Between strokes, 1 mm strip must float 4.5 mm above the die so that it can be fed. Three sprung plungers carry its middle; that makes 36 a year.

Take the die face as zero. Each plunger slides in a 25 mm bore, which widens to 29 mm from 26.5 mm down; that shoulder must stop it at the top of its travel. Its spring is 16 mm outside and 13 inside, stands 60 mm down, and is 25 mm long when the plunger is pressed flush. It then pushes with 3.3 N/mm x 13 mm = 43 N. The plunger has to keep the spring centred.

A new strip is pushed in by hand, with its end lying on the die face, and must climb onto the raised plunger by itself. Later, 13 mm holes in the middle of the strip pass over it and must not catch. It works up to 60 times a minute, in oil and dirt.

The plunger needs a lead-in for the strip, a stop and a seat for the spring, all round, so it is turned. O1 at 56 HRC resists the rubbing strip, and the stem is ground after hardening to 24.97 mm, 0.03 mm under the bore.

The top is a 45 degree cone 5 mm high. Raised by 4.5 mm, its lower edge is still 0.5 mm below the die face, so a new strip meets the slope and never an upright wall. The flat on top is 15 mm across, too wide to drop into a 13 mm hole.

A foot 28 mm in diameter and 4 thick stops on the bore's shoulder. From there to the top is 31 mm, which gives the 4.5 mm of travel from flush. A small run-out above the foot, 24.37 mm in diameter, lets the grinding wheel finish the stem and the foot seat squarely. It keeps its full depth right down to the foot. A plain round groove of 1 mm radius, centred 1 mm above the foot, would start 0.29 mm too high, and leave a ring in the corner that the wheel doesn't finish and that can catch in the bore before the foot seats.

Below, a 12 mm spigot, 4 mm long, centres the spring. Pressed flush, the stem still has 21.5 mm of guidance in the bore.

The part in CadQuery (millimetres):

```python
"""Strip lifter, top up. z = 0 is the foot's underside, 35 mm below the die face when pressed flush."""

import math

import cadquery as cq

FIT = 0.03
RELIEF, RELIEF_R = 0.3, 1  # run-outs at ground shoulders
DIE_BACKING_T = 18
DIE_T = 42
FACE_H = DIE_BACKING_T + DIE_T
FOOT_T = 4
LIFTER_DIP = 0.5
FOOT_RIM = 3
LIFTER_SPRING = dict(wire=1.5, outer=16, active_coils=5, free_length=38, fitted_length=25)
LIFTER_BODY = FACE_H - LIFTER_SPRING["fitted_length"] - LIFTER_DIP
STRIP_LIFTER_D = 25
CONE_H = 5
SPIGOT_D = 12
STRIP_LIFTER_L = LIFTER_BODY + LIFTER_DIP

foot, r, spigot, top = (STRIP_LIFTER_D + FOOT_RIM) / 2, (STRIP_LIFTER_D - FIT) / 2, SPIGOT_D / 2, STRIP_LIFTER_L

relief_z = FOOT_T + RELIEF_R
relief_half = math.sqrt(RELIEF_R**2 - (RELIEF_R - RELIEF) ** 2)

result = (
    cq.Workplane("XZ")
    .moveTo(0, -FOOT_T)
    .lineTo(spigot, -FOOT_T)
    .lineTo(spigot, 0)
    .lineTo(foot, 0)
    .lineTo(foot, FOOT_T)
    .lineTo(r - RELIEF, FOOT_T)  # the run-out keeps its full depth down to the foot
    .lineTo(r - RELIEF, relief_z)
    .tangentArcPoint((r, relief_z + relief_half), relative=False)
    .lineTo(r, top - CONE_H)
    .lineTo(r - CONE_H, top)
    .lineTo(0, top)
    .close()
    .revolve(360, (0, 0, 0), (0, 1, 0))
)
```
